- Needed: 120,000 a year, six to a product, all alike if possible.
- Together they slow a rotor of 375 rpm to a steering cam that turns once in about two minutes.
- Two parallel 6 mm steel axes, 30 mm apart, carry them. The rotor turns on one of these, the cam too.
- Input: rotor pinion of 12 teeth, module 1.25, 25° pressure angle. It reaches 5.9 mm into the gear space, measured along the axes from that space's rotor end.
- Output: a 12-tooth splined socket of the same module in the cam, from 35.8 to 42 mm.
- The cam takes up to 1.2 N m on its ramps.
- No grease; sandy, chlorinated water.

375 rpm to half a turn a minute is 750:1, and 3⁶ = 729 is close enough. Six equal 3:1 steps therefore do it with one mould. The 12-tooth input and the 30 mm between axes give 36 teeth on the wheel.

Each gear has a 36-tooth wheel 5.5 mm thick and a 12-tooth pinion beside it, 11.9 mm overall. Gears alternate between the axes at 6 mm steps, so each pinion meets the next wheel and those on one axis keep 0.1 mm of end play. The last pinion fits the cam's socket, which saves a special part.

The hardest-loaded mesh carries 1.2 / 0.0225 = 53 N, about 30 MPa at the tooth root. Acetal takes that at this low speed and runs wet without grease.

The wheel is recessed to a 2.5 mm web against sink marks. Three gates round the hub fill it evenly, so it stays round. A 0.6 mm relief outside the thrust ring clears the gate marks of the neighbouring gear. The 6.25 mm bore leaves 0.25 mm of play, which lets silt and fine sand pass, but no coarser grains.

CAD program (build123d, mm):

```python
"""Reduction gear. Six of these, in turn on the reduction pin and the turbine shaft, slow the cam down."""

from math import acos, cos, degrees, pi, radians, sin, tan
from build123d import *

WALL = 2.5
DRAFT = 0.7
TOOTH_DRAFT = 0.55
MODULE, PRESSURE_ANGLE, BACKLASH = 1.25, 25, 0.2
ROTOR_TEETH, STACK_TEETH = 12, 36  # each stage to the cam
GEAR_BORE = 6.25
GEAR_HUB = 10.6
GEAR_RIM = 2.2
LEAD_IN = 0.5
STACK_PITCH = 6
STACK_FACE = 5.5
END_PLAY = 0.1
THRUST_R, GATE_RELIEF = 4.3, 0.6  # outside its thrust ring a hub clears the gate marks of the gear before it


def slope(length, draft=DRAFT):
    return abs(length) * tan(radians(draft))


def polar(radius, angle):
    return radius * cos(radians(angle)), radius * sin(radians(angle))


def round_trip(corners):
    return zip([corners[-1], *corners], corners, [*corners[1:], corners[0]])


def outline(corners):
    """A face through the corners, rounded where they have a radius."""
    edges, bends = [], []
    for before, here, after in round_trip(corners):
        p = Vector(*here[:2])
        if len(here) < 3:
            bends.append((p, None, p))
            continue
        a, b, r = (Vector(*before[:2]) - p).normalized(), (Vector(*after[:2]) - p).normalized(), here[2]
        half = acos(a.dot(b)) / 2
        bends.append((p + a * (r / tan(half)), p + (a + b).normalized() * (r / sin(half) - r), p + b * (r / tan(half))))
    for _, (start, middle, end), following in round_trip(bends):
        if middle is not None:
            edges.append(Edge.make_three_point_arc(start, middle, end))
        edges.append(Edge.make_line(end, following[0]))
    return Face(Wire(edges))


def oblong(u0, u1, v0, v1, *radius):
    return [(u0, v0, *radius), (u1, v0, *radius), (u1, v1, *radius), (u0, v1, *radius)]


def turned(corners, plane=Plane.XY):
    """An outline (radius, height) revolved about the plane's normal."""
    return Solid.revolve(Plane.XZ * outline(corners), 360, Axis.Z).moved(plane.location)


def led_bore(d, start, end):
    """A moulded bore: two drafted core pins meet in its middle, and its start has a lead-in."""
    mouth = d / 2 + slope((end - start) / 2, TOOTH_DRAFT)
    return turned([(0, start), (mouth + LEAD_IN, start), (mouth, start + LEAD_IN), (d / 2, (start + end) / 2), (mouth, end), (0, end)])


def gear_outline(count, thin=0.0, phase=0.0, inside=False):
    """Involute teeth, the first on the x axis, thinned all round; inside: the hole in a ring gear."""
    angle, pitch_r = radians(PRESSURE_ANGLE), MODULE * count / 2
    base = pitch_r * cos(angle)
    tip, root = pitch_r + MODULE * (1.2 if inside else 1) - thin, pitch_r - MODULE * (1 if inside else 1.2) - thin
    width = pi * MODULE / 2 + BACKLASH / (2 if inside else -2) - 2 * thin / cos(angle)
    foot = max(root, base + 0.02)

    def flank(r, middle, side):
        roll = acos(base / max(r, foot))
        return polar(r, middle + side * degrees(width / 2 / pitch_r + tan(angle) - angle - tan(roll) + roll))

    edges = []
    for k in range(count):
        middle, following = phase + 360 * k / count, phase + 360 * (k + 1) / count
        rise, fall = ([flank(r, middle, side) for r in (foot, (foot + tip) / 2, tip)] for side in (-1, 1))
        tooth = [Edge.make_three_point_arc(*rise), Edge.make_line(rise[-1], fall[-1]), Edge.make_three_point_arc(*reversed(fall))]
        if foot > root:
            tooth = [Edge.make_line(flank(root, middle, -1), rise[0]), *tooth, Edge.make_line(fall[0], flank(root, middle, 1))]
        edges += [*tooth, Edge.make_line(flank(root, middle, 1), flank(root, following, -1))]
    return Wire(edges)


def gear(count, start, end, thin=0.0, draft=0.0, **kind):
    """A spur gear along z; with draft its teeth thin out toward the end."""
    first = Pos(0, 0, start) * gear_outline(count, thin, **kind)
    if not draft:
        return Solid.extrude(Face(first), (0, 0, end - start))
    return Solid.make_loft([first, Pos(0, 0, end) * gear_outline(count, thin + slope(end - start, draft), **kind)], ruled=True)


def root_radius(count):
    return MODULE * (count / 2 - 1.2)


rim = root_radius(STACK_TEETH) - GEAR_RIM
with BuildPart() as stage:
    add(gear(STACK_TEETH, 0, STACK_FACE, phase=180 / STACK_TEETH))
    add(gear(ROTOR_TEETH, STACK_FACE, 2 * STACK_PITCH - END_PLAY))
    add(turned([(GEAR_HUB / 2, 0), (rim, 0), (rim - 0.1, STACK_FACE - WALL), (GEAR_HUB / 2 + 0.1, STACK_FACE - WALL)]), mode=Mode.SUBTRACT)
    add(turned(oblong(THRUST_R, GEAR_HUB / 2 + 1, 0, GATE_RELIEF)), mode=Mode.SUBTRACT)
    add(led_bore(GEAR_BORE, 0, 2 * STACK_PITCH), mode=Mode.SUBTRACT)

result = stage.part
```
